A robot's forearm has a toothed belt running on each flank, and both must be shut off from coolant mist and fingers. We need 600 covers a year, two for each arm.

Take the wrist axis as datum, distances backward along the arm. The flank is flat, 92 mm high, and ends in a 46 mm radius round the wrist axis. A root flange stands in the way from 285 back. M4 threads, at least 7.5 deep, are at 28, 98 and 191 back (41 above and below centre), at 278 back (30 above and below) and 41 in front on the centreline. A gasket squeezed to 0.8 mm lies between.

Pulleys turn on the wrist axis and at 225 back on the left flank, or 140 back on the right. Their end screws rise 17.2 mm from the flank, on washers 10 across. Each motor sits on a plate 60 long, 69 high and 3 thick, which shifts 3 mm either way. On the left flank a bearing cap 70 across stands 2 mm proud round the wrist axis.

The two flanks differ in where the motor sits, and the left one has the bearing cap. One cover with room for both positions and the cap saves a second pattern, so the 600 are all alike. A sand-cast A356 shell gives a stiff rim to face flat for the gasket, and needs no permanent mould.

The shell is 21 mm high with a roof 3.5 mm thick. Its ceiling is 18.3 mm above the flank with the gasket in place, only 1.1 mm over the end screws. Shallow reliefs, 18 mm across and 1 mm deep, at all three shaft positions raise that to 2.1 mm. They are wide enough for the motor's 3 mm shift.

The rim is 10 mm wide, 13 at the rear end, and its inside clears the motor plate by about 1.4 mm above and below, and the bearing cap by 1 mm. The cover starts 2 mm in front of the root flange.

Nine milled notches, 16 mm wide, bring the screw heads down to a 5 mm floor, so short M4 screws do. Behind the side and nose notches only about 1.2 mm of wall is left at the floor, which calls for light cuts. A sand casting can be out by about 1 mm there, so the holes and notches are set out from the inside walls at the sides and nose, not from the outside; otherwise a notch may break through and let mist in.

CAD program (FreeCAD, mm):

```python
"""Belt cover. x runs forward along the arm, with the wrist axis at x = 520; z = 0 is the rim's face on the gasket, and the roof lies above it."""

import FreeCAD as App
import Part
from FreeCAD import Vector
import math

UPPER_ARM = 520
DRAFT = 1.5
CLEARANCE = {3: 3.4, 4: 4.5, 5: 5.5, 6: 6.6, 8: 9, 10: 11, 16: 18}
FORE_FLANGE_END = 235
FORE_HALF = 46
BELT_COVER, BELT_COVER_EDGE, BELT_COVER_WALL = 21, 17, 3.5
WRIST_MOTOR_X = {"B": 295, "T": 380}  # B on the left flank, T on the right; belts of 550 and 380 mm


def grid(firsts, seconds):
    return [(a, b) for a in firsts for b in seconds]


EDGE_SPOTS, NOSE_SPOT, HEEL_SPOTS = grid((329, 422, 492), (-41, 41)), (UPPER_ARM + 41, 0), grid([242], (-30, 30))
COVER_SPOTS = [*EDGE_SPOTS, NOSE_SPOT, *HEEL_SPOTS]


def fore_side(start, inset=0, corner=0, level=0):
    """The forearm from the side: straight, and round about the wrist axis."""
    half = FORE_HALF - inset

    def at(x, y):
        return Vector(x, y, level)

    nose = Part.Arc(at(UPPER_ARM, -half), at(UPPER_ARM + half, 0), at(UPPER_ARM, half))
    bend = start + corner
    lines = [Part.LineSegment(at(UPPER_ARM, half), at(bend, half)),
             Part.LineSegment(at(start, half - corner), at(start, corner - half)),
             Part.LineSegment(at(bend, -half), at(UPPER_ARM, -half))]
    curves = [nose, *lines]
    if corner:
        k = corner * math.sqrt(0.5)
        upper = Part.Arc(at(bend, half), at(bend - k, half - corner + k), at(start, half - corner))
        lower = Part.Arc(at(start, corner - half), at(bend - k, corner - half - k), at(bend, -half))
        curves = [nose, lines[0], upper, lines[1], lower, lines[2]]
    return Part.Wire([c.toShape() for c in curves])


def drafted(start, inset, corner, height, taper):
    """The forearm's outline raised from z = 0, drawing in by the taper."""
    shrink = height * math.tan(math.radians(taper))
    top = fore_side(start + shrink, inset + shrink, corner - shrink if corner else 0, height)
    return Part.makeLoft([fore_side(start, inset, corner), top], True, True)


NOTCH_FLOOR, NOTCH_W = 5, 16
BELT_COVER_X = FORE_FLANGE_END + 2
BELT_ROOM = BELT_COVER - BELT_COVER_WALL


def belt_cover_skin():
    skin = drafted(BELT_COVER_X, 0, 0, BELT_COVER, DRAFT)
    rim = [e for e in skin.Edges if e.CenterOfMass.z > BELT_COVER - 0.01 and e.BoundBox.XLength > 1]
    skin = skin.makeFillet(BELT_COVER_EDGE, rim)
    back = min(skin.Faces, key=lambda f: f.CenterOfMass.x)
    return skin.makeFillet(4, [e for e in back.Edges if e.CenterOfMass.z > 0.01])


def belt_cover_room():
    room = drafted(BELT_COVER_X + 13, 10, 12, BELT_ROOM, 2)
    return room.makeFillet(8, [e for e in room.Edges if e.CenterOfMass.z > BELT_ROOM - 0.01])


def notch(spot, way):
    """A round-ended notch about a screw, open to the outside."""
    r = NOTCH_W / 2
    a, b, c, d = Vector(4, r, 0), Vector(4, -r, 0), Vector(16, -r, 0), Vector(16, r, 0)
    wire = Part.Wire([Part.Arc(a, Vector(4 - r, 0, 0), b).toShape(),
                      Part.makeLine(b, c), Part.makeLine(c, d), Part.makeLine(d, a)])
    cutter = Part.Face(wire).extrude(Vector(0, 0, BELT_COVER))
    cutter.Placement = App.Placement(Vector(*spot, NOTCH_FLOOR), App.Rotation(Vector(0, 0, 1), way))
    return cutter


part = belt_cover_skin().cut(belt_cover_room())

# screws
for x, y in COVER_SPOTS:
    part = part.cut(Part.makeCylinder(CLEARANCE[4] / 2, NOTCH_FLOOR, Vector(x, y, 0)))

# reliefs over the motor shafts and the wrist shaft
for x in [*WRIST_MOTOR_X.values(), UPPER_ARM]:
    part = part.cut(Part.makeCylinder(18 / 2, 1, Vector(x, 0, BELT_ROOM)))

for spot, way in zip(COVER_SPOTS, [-90, 90] * 3 + [0, 180, 180]):
    part = part.cut(notch(spot, way))

result = part.removeSplitter()
Part.show(result)
```
